- One sheet of the stator of a single-phase motor with its rotor outside. Centre: the motor's axis; sizes in mm.
- Twelve sheets make a stack 6 high. They must hold together as they leave the tool; the first sheet of each stack has plain holes where the others join.
- Rotor: four-pole magnet, bore Ø18, up to 6,000 rpm. Keep at least 0.35 of air gap.
- The rotor must never park where current gives no torque.
- Tube through the middle: Ø6.6, glued.
- Four coils, 0.07 wire, wound in place through the slot openings over 0.6 plastic liners.
- Flux: about 11 µWb a pole, alternating at 200 Hz.
- The stack must not accept its liners upside down.
- 2.2 million a year (11 a motor).

At 2.2 million a year a progressive die is the natural process, and it can stack the sheets too. The material is M400-50A electrical steel, 0.5 mm, insulated on both faces to hold down eddy currents.

Four teeth are 2.6 mm wide: 11 µWb through 2.6 × 6 mm is 0.7 T. The ring round the 6.66 mm bore is 1.17 mm wide and carries half of that flux at 0.8 T.

Each pole face is an arc of 8.35 mm radius shifted 0.35 mm sideways. The air gap tapers from 0.9 to 0.4 mm, so the magnet settles to one side of the dead point. The slots follow the same shifted arcs, which makes them handed, and liners of the same shape refuse a stack that is turned over. Slot openings of 1.2 mm let the wire in.

On each tooth's root a peg, half sheared from the sheet, stands 0.25 mm proud. At 1.02 mm it presses into the next sheet's 1.00 mm pit.

The part in CadQuery (millimetres):

```python
"""Lamination."""

import math

import cadquery as cq

TUBE_D = 6.6
GLUE = 0.03
POLES = 4
SHEET_T = 0.5
POLE_R, POLE_SHIFT = 8.35, 0.35  # the gap tapers from 0.9 to 0.4 along each pole
CORE_R, SHOE_R, TOOTH_W, OPENING, PUNCH_R = 4.5, 7.5, 2.6, 1.2, 0.25
PEG_D, PEG_H, PEG_R, PEG_FIT = 1, 0.25, 4.8, 0.02  # half-sheared pegs interlock the sheets


def pole_arcs(radius):
    """Four arcs, each a little off centre: the outline of the pole faces, or of what follows them."""
    # x and y of the ends of the arc, on the diagonals
    middle = math.sqrt(radius**2 / 2 - POLE_SHIFT**2 / 4)
    near, far = middle - POLE_SHIFT / 2, middle + POLE_SHIFT / 2
    pole = (
        cq.Workplane()
        .lineTo(near, -near)
        .threePointArc((radius, POLE_SHIFT), (far, far))
        .close()
        .extrude(SHEET_T)
    )
    poles = pole
    for i in range(1, POLES):
        poles = poles.union(pole.rotate((0, 0, 0), (0, 0, 1), i * 360 / POLES))
    return poles


def winding_slots(lining=0):
    """The four slots between the teeth, made smaller all round by lining. They are handed, so the insulators refuse a stack that is upside down."""
    tooth_w = TOOTH_W + 2 * lining
    core = cq.Workplane().circle(CORE_R + lining).extrude(SHEET_T)
    teeth = (
        cq.Workplane()
        .rect(2 * POLE_R, tooth_w)
        .extrude(SHEET_T)
        .union(cq.Workplane().rect(tooth_w, 2 * POLE_R).extrude(SHEET_T))
    )
    openings = (
        cq.Workplane()
        .polarArray(SHOE_R - 1.5, 180 / POLES, 360, POLES)
        .rect(3.5, OPENING, centered=(False, True))
        .extrude(SHEET_T)
    )
    return (
        pole_arcs(SHOE_R - lining)
        .cut(core)
        .cut(teeth)
        .edges("|Z")
        .filter(lambda corner: min(abs(corner.Center().x), abs(corner.Center().y)) < TOOTH_W)
        .fillet(2 * PUNCH_R)
        .union(openings)
    )


def make_end_lamination():
    """The first sheet of each stack is pierced, so that the stacks leave the die apart."""
    bore = cq.Workplane().circle(TUBE_D / 2 + GLUE).extrude(SHEET_T)
    peg_holes = (
        cq.Workplane()
        .polarArray(PEG_R, 0, 360, POLES)
        .circle(PEG_D / 2)
        .extrude(SHEET_T)
    )
    return pole_arcs(POLE_R).cut(winding_slots()).cut(bore).cut(peg_holes)


pegs = (
    cq.Workplane(origin=(0, 0, -PEG_H))
    .polarArray(PEG_R, 0, 360, POLES)
    .circle((PEG_D + PEG_FIT) / 2)
    .extrude(SHEET_T)
)

result = make_end_lamination().union(pegs)
```
